- Forearm structure of a SCARA robot; carries two motors, belts and the tool shaft. 1,200 a year.
- Datum: elbow axis, z above bed, shaft at x −275.
- Elbow hub: face z 282, spigot Ø28, eight M4 on Ø45, Ø5 pin at radius 22.5, 22.5°. Enters a Ø136 opening.
- Stop block: face z 292 beyond x −37; Ø10 pins (−52, ±15), M6 (−46, ±28).
- Lower nut: Ø56, flange Ø76 × 8 from z 272, four M4 on Ø66 at 45°.
- Upper nut's plate, z 382: radius 56 about the shaft, M4 at ±64°, ±135°, Ø5 pins at 0°, 180°.
- Motor plate, z 380, M4: (56, ±35), (−44, ±53), (−82, −135, −170, −205; ±52).
- Countershaft, z 360, M4: (−131 ±14, ±27).
- Cover, z 390, M3: (45, ±57), (−110, ±60), (−275, ±61).
- Customer's M3, underside z 325: (−180, −210; ±25).
- Loads: 8 kg at the shaft; 73 N m; one 23 kN blow.

Motors, belts and shaft go in from above, so the frame is an open tub with 4 mm walls. It draws straight out of a gravity die without a core. A356, heat treated, is light and mills well.

An open tub twists easily. That is why the motor plate's posts stand along both walls: once screwed down, the plate closes the section into a box. All posts have 1° of draft, and those near a wall run into it.

At the elbow a round foot dips into the opening below, with a 9 mm floor for the hub's screws. Its front is stepped up to z 292 for the stop block. There the casting is 12 mm thick, so the 23 kN blow, which puts up to 14 kN on one of two Ø10 pins, presses on it with about 120 MPa.

The shaft's boss centres the lower nut over 22 mm of height. A rib under the root of the beam is cored out from inside, to avoid a thick lump.

CAD program (build123d, mm):

```python
"""Forearm frame."""

import collections
import functools
import math
from build123d import *

ARM = 275
FOREARM = 275
FRAME_LOW, SEAM_Z, KEEL_Z, BOSS_LOW = 300, 390, 325, 272
FRAME_ROWS = [  # z, nose radius, half the waist, elbow radius, length of the elbow's blend
    (300, 12, 10, 75.5, 110), (315, 33, 31, 76.2, 120), (330, 53, 50, 77, 140), (345, 63, 59, 77.8, 170), (360, 65.5, 61.5, 78.5, 185), (375, 67, 63, 79.2, 185), (390, 68, 64.5, 80, 185)]
KEEL = [(-360, KEEL_Z, 0, 16), (-160, KEEL_Z, 0, 16), (-82, 321, 42, 16), (-72, 280, 42, 0)]
BOSS_D = (82, 88)  # nose boss: at its foot and at the frame
BOSS_CHAMFER = (2, 4)  # at its foot: across, high
FRAME_LUG = (-112, 309, 20, 9)  # tip x, underside there, width, degrees by which the underside falls toward the elbow
TIGHT = 0.03  # comes off the bore of every pressed pin
PITCH = {3: 0.5, 4: 0.7, 5: 0.8, 6: 1, 8: 1.25, 10: 1, 12: 0.75, 16: 1.5}  # M10 and above are the fine threads of panel fittings
CLEAR = {3: 3.4, 4: 4.5, 5: 5.5, 6: 6.6, 8: 9}
FRAME_WALL = 4
DRAFT = 1.5


def circle_of(diameter, count, start=0):
    return [(diameter / 2 * math.cos(a), diameter / 2 * math.sin(a)) for a in (math.radians(start + 360 * k / count) for k in range(count))]


def both_sides(*points):
    return [(x, side * y) for x, y in points for side in ((-1, 1) if y else (1,))]


def polar(radius, angle):
    return circle_of(2 * radius, 1, angle)[0]


Roller = collections.namedtuple("Roller", "bore od width pitch_d inner_circle outer_circle screw head sink")
ROLLER_2 = Roller(35, 95, 15, 66, 45, 83, 4, 8, 4.4)
HUB_DOWEL, HUB_DOWEL_TURN = (5, 14), 22.5  # clocks each link on its hub
LINK_SPOT = {4: 9.5, 5: 11}
FRAME_SEAT = 282
J2_PILOT = 28
DOG_BACK = -37.5
DOG_SEAT = 292
DOG_STEP = DOG_BACK + 0.5  # the x of the step in the round foot at the elbow
DOG_DOWELS, DOG_DOWEL, DOG_SCREWS, DOG_SPOT = both_sides((-52, 15)), (10, 22), both_sides((-46, 28)), (11, 303)
Belt = collections.namedtuple("Belt", "first second teeth width z")
BELT_PITCH = 5
BELT_BACK = 1.17
J2_BELT = Belt(40, 40, 151, 9, 214.5)
T_BELT_2 = Belt(16, 56, 95, 15, 349)
IDLER_D = 30
IDLER_X = -213


def pitch_radius(teeth):
    return teeth * BELT_PITCH / (2 * math.pi)


def legs(belt, setting):
    """A belt's way, clockwise from its first pulley: the wheel that it leaves, heading and length of the run, the next wheel, and the angle turned there.
    A wheel is x, y and pitch radius, negative where the belt's back bears. The setting is the centre distance, or the place of the elbow's idler."""
    wheels = [(0, 0, pitch_radius(belt.first)), (ARM if belt is J2_BELT else setting, 0, pitch_radius(belt.second))]
    wheels += [(-IDLER_X, -setting, -IDLER_D / 2 - BELT_BACK)] * (belt is J2_BELT)
    pairs, runs = list(zip(wheels, wheels[1:] + wheels[:1])), []
    for (x, y, r), (u, v, s) in pairs:
        far = math.hypot(u - x, v - y)
        runs.append((math.atan2(v - y, u - x) - math.asin((r - s) / far), math.sqrt(far ** 2 - (r - s) ** 2)))
    return [(a, heading, run, b, (heading - after) % math.copysign(2 * math.pi, b[2])) for (a, b), (heading, run), (after, _) in zip(pairs, runs, runs[1:] + runs[:1])]


@functools.cache
def tight(belt):
    """The setting at which a belt just fits."""
    slack, taut = (45, 10) if belt is J2_BELT else (80, 400)
    for _ in range(40):
        middle = (slack + taut) / 2
        short = sum(run + wheel[2] * wrap for _, _, run, wheel, wrap in legs(belt, middle)) < belt.teeth * BELT_PITCH
        slack, taut = (middle, taut) if short else (slack, middle)
    return middle


DIP_R, DIP_FLOOR, DIP_SCREW_SEAT, DIP_BENCH = 64, 291, 286, -30  # ahead of the bench's x, the floor runs on over the stop dog
NUT_RING, NUT_FLANGE, NUT_CIRCLE = 56, (76, 8), 66
NUT_SCREWS = circle_of(NUT_CIRCLE, 4, 45)
SPLINE_SEAT_TOP = 302
NUT_PLATE_Z = 382
NUT_POSTS = [polar(56, a) for a in (-135, -64, 64, 135)]
NUT_DOWELS = circle_of(112, 2)
MOTOR_PLATE_Z = 380
MOTOR_POSTS = both_sides((-44, 53), (56, 35))
WALL_POSTS = both_sides(*((x, 52) for x in (-82, -135, -170, -205)))
COUNTER_X = -FOREARM + tight(T_BELT_2)
COUNTER_Z = 360
COUNTER_POSTS = both_sides((-14, 27), (14, 27))
COVER_SCREWS = both_sides((-FOREARM, 61), (-110, 60), (45, 57))
WIRING_HOLES = both_sides((-180, 25), (-210, 25))  # M3, 6 deep
UP = (Align.CENTER, Align.CENTER, Align.MIN)


def between(rows, z):
    """The row at height z, on curves that pass through the given rows and never overshoot them."""
    k = min(max(sum(row[0] <= z for row in rows) - 1, 0), len(rows) - 2)
    rates = [[(v - u) / (b[0] - a[0]) for u, v in zip(a, b)] for a, b in zip(rows, rows[1:])]
    slopes = [rates[0], *([2 * p * q / (p + q) if p * q > 0 else 0 for p, q in zip(a, b)] for a, b in zip(rates, rates[1:])), rates[-1]]
    h = rows[k + 1][0] - rows[k][0]
    t = (z - rows[k][0]) / h
    if not 0 <= t <= 1:
        return [v + rate * (z - rows[k + (t > 1)][0]) for v, rate in zip(rows[k + (t > 1)], rates[k])]
    return [(1 + 2 * t) * (1 - t) ** 2 * a + t * (1 - t) ** 2 * h * p + t * t * (3 - 2 * t) * b + t * t * (t - 1) * h * q for a, b, p, q in zip(rows[k], rows[k + 1], slopes[k], slopes[k + 1])]


def inside(rows, z, column, wall):
    """One size of the row at z, less a wall that is measured square to the surface."""
    return min(between(rows, z + wall * math.sin(a))[column] - wall * math.cos(a) for a in (math.radians(k) for k in range(-80, 81, 2)))


def levels(low, high, count):
    return [low + (high - low) * k / (count - 1) for k in range(count)]


def bone_plan(z, far_x, far_r, waist, near_r, far_blend, near_blend):
    """Plan of a link: round ends at far_x and at 0, blended into a straight waist."""
    ends = []
    for x, r, reach in ((far_x, far_r, far_blend), (0, near_r, -near_blend)):
        blend = (reach ** 2 + waist ** 2 - r ** 2) / (2 * (r - waist))
        share = r / (r + blend)
        ends.append(((x + reach * share, (waist + blend) * share), (x + reach, waist), (x - math.copysign(r, reach), 0)))
    with BuildSketch(Plane.XY.offset(z)) as plan:
        with BuildLine():
            for (tx, ty), (wx, wy), tip in ends:
                ThreePointArc((tx, ty), tip, (tx, -ty))
                for side in (1, -1):
                    TangentArc((wx, side * wy), (tx, side * ty), tangent=(math.copysign(1, tx - wx), 0))
            for side in (1, -1):
                Line((ends[0][1][0], side * waist), (ends[1][1][0], side * waist))
        make_face()
    return plan.sketch


def crowned(rows, half, far, radius=0, wall=0, fuller=1):
    """All that lies between a crowned surface and the height far. A row is x, z on the middle plane and their shift at y = +-half.
    The line is a spline, or straight with round corners; wall moves it into the piece."""
    lines = [[Vector(x + dx * edge, z + dz * edge * fuller) for x, z, dx, dz in rows] for edge in (1, 0, 1)]
    middle, way = lines[1], math.copysign(1, lines[1][1].Y - far)
    normals = [Vector(-way * (b - a).Y, way * (b - a).X).normalized() for a, b in zip(middle, middle[1:])]
    shifts = [(a + b) * (wall / (1 + a.dot(b))) for a, b in zip(normals[:1] + normals, normals + normals[-1:])]
    along = [sum((b - a).length for a, b in zip(middle[:k], middle[1:k + 1])) for k in range(len(middle))]
    with BuildPart() as tool:
        for y, line in zip((-half, 0, half), lines):
            line = [p + shift for p, shift in zip(line, shifts)]
            with BuildSketch(Plane.XZ.offset(y)):
                with BuildLine():
                    if radius:
                        FilletPolyline(*line, radius=radius + wall)
                    else:
                        add(Edge.make_spline(line, parameters=along))
                    Polyline(line[-1], (line[-1].X, far), (line[0].X, far), line[0])
                make_face()
        loft()
    return tool.part


def forearm_loft(rows, low, high, count, wall):
    plans = [bone_plan(z, -FOREARM, *(inside(rows, z, k, wall) for k in (1, 2, 3)), 80, between(rows, z)[4]) for z in levels(low, high, count)]
    with BuildPart() as body:
        loft(plans)
    return body.part


@functools.cache
def frame_skin(wall=0):
    """The forearm's tub; with wall, the room inside it."""
    with BuildPart() as skin:
        add(forearm_loft(FRAME_ROWS, FRAME_LOW + wall / 2, SEAM_Z + wall, 11, wall))
        if wall:
            split(bisect_by=Plane.XY.offset(FRAME_LOW + wall))
        add(crowned(KEEL, 80, 260, 24, wall), mode=Mode.SUBTRACT)
    return skin.part


def drilled(size, deep):
    """Tap drill and its full depth for a blind thread."""
    return round(size - PITCH[size], 1), deep + 3 * PITCH[size]


@functools.cache
def tapped(size, deep, upward=False):
    """A blind tapped hole from z = 0, with the tap drill's point."""
    core, reach = drilled(size, deep)
    way = 1 if upward else -1
    with BuildPart() as hole:
        with BuildSketch(Plane.XZ):
            Polygon(*[(r, way * z) for r, z in ((0, 0), (size / 2, 0), (size / 2, deep), (core / 2, deep), (core / 2, reach), (0, reach + 0.3 * core))][::way], align=None)
        revolve(axis=Axis.Z)
    return hole.part


def at(points, z):
    return [(x, y, z) for x, y in points]


def post(x, y, radius, top, low, reach=0, angle=0, draft=DRAFT):
    """A drafted boss from its free end at top to its root at low, drawn out by reach toward a wall."""
    with BuildPart() as boss:
        with BuildSketch(Plane.XY.offset(top)):
            with Locations(Location((x, y), angle) * Pos(reach / 2, 0)):
                SlotCenterToCenter(reach, 2 * radius) if reach else Circle(radius)
        extrude(amount=low - top, taper=-draft)
    return boss.part


def hub_dowel(roller):
    return polar(roller.inner_circle / 2, HUB_DOWEL_TURN)


def frame_dip(stock):
    """The foot that dips into the first arm's cup, with the step for the stop dog."""
    low = FRAME_SEAT - stock
    with BuildPart() as dip:
        add(post(0, 0, DIP_R - (FRAME_LOW - low) * math.tan(math.radians(2)), low, FRAME_LOW + 2, draft=2))
        with BuildSketch(Plane.XY.offset(low)):
            with Locations((DOG_STEP - stock, 0)):
                Rectangle(DIP_R, 3 * DIP_R, align=(Align.MAX, Align.CENTER))
        extrude(amount=DOG_SEAT - FRAME_SEAT, taper=2 if stock else 0, mode=Mode.SUBTRACT)
    return dip.part


@functools.cache
def frame_outside(stock=0):
    tip, low, wide, fall = FRAME_LUG
    across, high = BOSS_CHAMFER
    with BuildPart() as frame:
        add(frame_skin())
        with BuildSketch(Plane.XZ):  # nose boss, with its blend into the underside
            with BuildLine():
                Polyline((BOSS_D[1] / 2, KEEL_Z - 4), (BOSS_D[0] / 2, BOSS_LOW + high), (BOSS_D[0] / 2 - across * (1 + stock / high), BOSS_LOW - stock), (0, BOSS_LOW - stock), (0, KEEL_Z + 9),
                         (BOSS_D[1] / 2 + 7, KEEL_Z + 9))
                RadiusArc((BOSS_D[1] / 2, KEEL_Z - 4), (BOSS_D[1] / 2 + 7, KEEL_Z + 9), 18)
            make_face()
        with Locations((-FOREARM, 0)):
            add(revolve(axis=Axis.Z, mode=Mode.PRIVATE))
        add(frame_dip(stock))
        with BuildPart():  # rib under the root of the beam
            with BuildSketch(Plane.XY.offset(FRAME_LOW)) as lug:
                Polygon((tip, -wide / 2), (-66, -wide / 2 + 3), (-66, wide / 2 - 3), (tip, wide / 2), align=None)
                fillet(lug.vertices().group_by(Axis.X)[0], 4)
            extrude(amount=KEEL_Z - FRAME_LOW, taper=-3)
            split(bisect_by=Plane(Pos(tip, 0, low) * Rot(0, fall, 0)))
        add([post(x, y, 5, KEEL_Z, KEEL_Z + 3, draft=35) for x, y in WIRING_HOLES])
    return frame.part


@functools.cache
def frame_room():
    with BuildPart() as room:
        add(frame_skin(FRAME_WALL))
        with BuildPart():
            add(post(0, 0, DIP_R - 5, DIP_FLOOR, FRAME_LOW + 8, draft=2))
            split(bisect_by=Plane(Pos(DIP_BENCH, 0, DIP_FLOOR) * Rot(0, 88, 0)))
        add(post(-FOREARM, 0, NUT_RING / 2 + 5, SPLINE_SEAT_TOP, KEEL_Z + 12, draft=5))
        add(post(FRAME_LUG[0] + 10, 0, 4, FRAME_LUG[1] + 5, KEEL_Z + 8, 14, draft=5))  # it cores out the rib
        posts = [(x, y, 4, SEAM_Z + 6, 12, math.degrees(math.atan2(y, max(x, 0)))) for x, y in COVER_SCREWS]
        posts += [(x - FOREARM, y, 4.5, NUT_PLATE_Z, 14, math.degrees(math.atan2(y, min(x, 0)))) for x, y in NUT_POSTS]
        posts += [(x - FOREARM, y, 5.5, NUT_PLATE_Z, 14 * (x < 0), 180) for x, y in NUT_DOWELS]
        posts += [(x, y, 4.5, MOTOR_PLATE_Z, 20, math.degrees(math.atan2(y, x))) for x, y in MOTOR_POSTS]
        posts += [(x, y, 4, MOTOR_PLATE_Z, 14, math.copysign(90, y)) for x, y in WALL_POSTS]
        posts += [(COUNTER_X + x, y, 5.5, COUNTER_Z, 0, 0) for x, y in COUNTER_POSTS]
        posts += [(x, y, 4.5, KEEL_Z + 11, 0, 0) for x, y in WIRING_HOLES]
        add([post(x, y, radius, top, FRAME_SEAT, reach, angle, draft=1) for x, y, radius, top, reach, angle in posts], mode=Mode.SUBTRACT)
    return room.part


with BuildPart() as frame:
    add(frame_outside())
    add(frame_room(), mode=Mode.SUBTRACT)
    with Locations((0, 0, DIP_FLOOR)):
        Hole(J2_PILOT / 2, 12)
        with PolarLocations(ROLLER_2.inner_circle / 2, 8):
            CounterBoreHole(CLEAR[4] / 2, LINK_SPOT[4] / 2, DIP_FLOOR - DIP_SCREW_SEAT, 12)
        with Locations(hub_dowel(ROLLER_2)):
            Hole(HUB_DOWEL[0] / 2 + 0.01, 12)
    with Locations(*at(DOG_SCREWS, FRAME_LOW + FRAME_WALL)):
        CounterBoreHole(CLEAR[6] / 2, DOG_SPOT[0] / 2, FRAME_LOW + FRAME_WALL - DOG_SPOT[1], 14)
    with Locations(*at(DOG_DOWELS, FRAME_LOW + FRAME_WALL)):
        Hole(DOG_DOWEL[0] / 2 + 0.01, 14)
    with Locations(*((x - FOREARM, y, NUT_PLATE_Z) for x, y in NUT_DOWELS)):
        Hole((HUB_DOWEL[0] - TIGHT) / 2, HUB_DOWEL[1] / 2)
    with Locations((-FOREARM, 0, BOSS_LOW)):
        Cylinder(NUT_RING / 2, SPLINE_SEAT_TOP - BOSS_LOW + 1, align=UP, mode=Mode.SUBTRACT)
        Cylinder(NUT_FLANGE[0] / 2 + 0.25, NUT_FLANGE[1], align=UP, mode=Mode.SUBTRACT)
        with Locations(*at(NUT_SCREWS, NUT_FLANGE[1])):
            add(tapped(4, 10, upward=True), mode=Mode.SUBTRACT)
    with Locations(*at(COVER_SCREWS, SEAM_Z)):
        add(tapped(3, 7), mode=Mode.SUBTRACT)
    with Locations(*at(WIRING_HOLES, KEEL_Z)):
        add(tapped(3, 6, upward=True), mode=Mode.SUBTRACT)
    with Locations(*((x - FOREARM, y, NUT_PLATE_Z) for x, y in NUT_POSTS), *at(MOTOR_POSTS + WALL_POSTS, MOTOR_PLATE_Z), *((COUNTER_X + x, y, COUNTER_Z) for x, y in COUNTER_POSTS)):
        add(tapped(4, 12), mode=Mode.SUBTRACT)

result = frame.part
```
